- Carries the wet exhaust air of a floor scrubber's suction turbine down through a dry passage in the clean-water tank.
- Datum: the tank's underside. The passage is 44 mm in bore and ends 27 mm above it.
- A rubber grommet sits in the passage from 7 to 30 mm above the datum and grips a 38 mm pipe.
- Above the grommet, a stretch hose of 38 mm bore pushes on by hand and needs at least 20 mm of grip.
- Air and drips must leave clear of the underside.
- Flow is about 18 litres a second; the pipe may cost the turbine 0.5 kPa at most.
- Warm, damp air with traces of detergent. No load beyond the hose's pull.
- 4,000 a year.

Grommet and hose both want 38 mm outside, so a plain length of pipe does the job. HDPE pipe doesn't rust in wet air and needs only a saw cut at each end. But 38 mm isn't a stock size, as metric PE pipe goes from 32 to 40 mm. The 260 m a year are extruded to order, and the plain die must be paid for unless the extruder has one. The riser in the program's table has the same section and can share it.

The wall is 3 mm, which leaves a 32 mm bore. There 18 litres a second flow at 0.018 / 0.000804 = 22 m/s. One velocity head is 0.5 x 1.2 x 22² = 290 Pa, inside the 0.5 kPa allowed.

The pipe is 65 mm long. It stands 8 mm below the tank, so drips fall off its edge and don't creep along the underside. At the top it ends 57 mm above the datum, which leaves 27 mm over the grommet for the hose.

CAD program (OpenSCAD, mm):

```openscad
// Exhaust pipe.
//
// z is the height over the floor; the datum, the tank's underside, lies at z = TAIL_Z.

$fn = 96;

TAIL_Z = 178;
BAY_Z = 205;
PIPE_WALL = 3;
EXHAUST_D = 38;
EXHAUST_Z = [TAIL_Z - 8, BAY_Z + 30];

eps = 0.01;

module tube(outside, bore, z0, z1) {
    translate([0, 0, z0])
        difference() {
            cylinder(d = outside, h = z1 - z0);
            translate([0, 0, -eps])
                cylinder(d = bore, h = z1 - z0 + 2 * eps);
        }
}

module pipe(d, start, end) {
    tube(d, d - 2 * PIPE_WALL, start, end);
}

pipe(EXHAUST_D, EXHAUST_Z[0], EXHAUST_Z[1]);
```
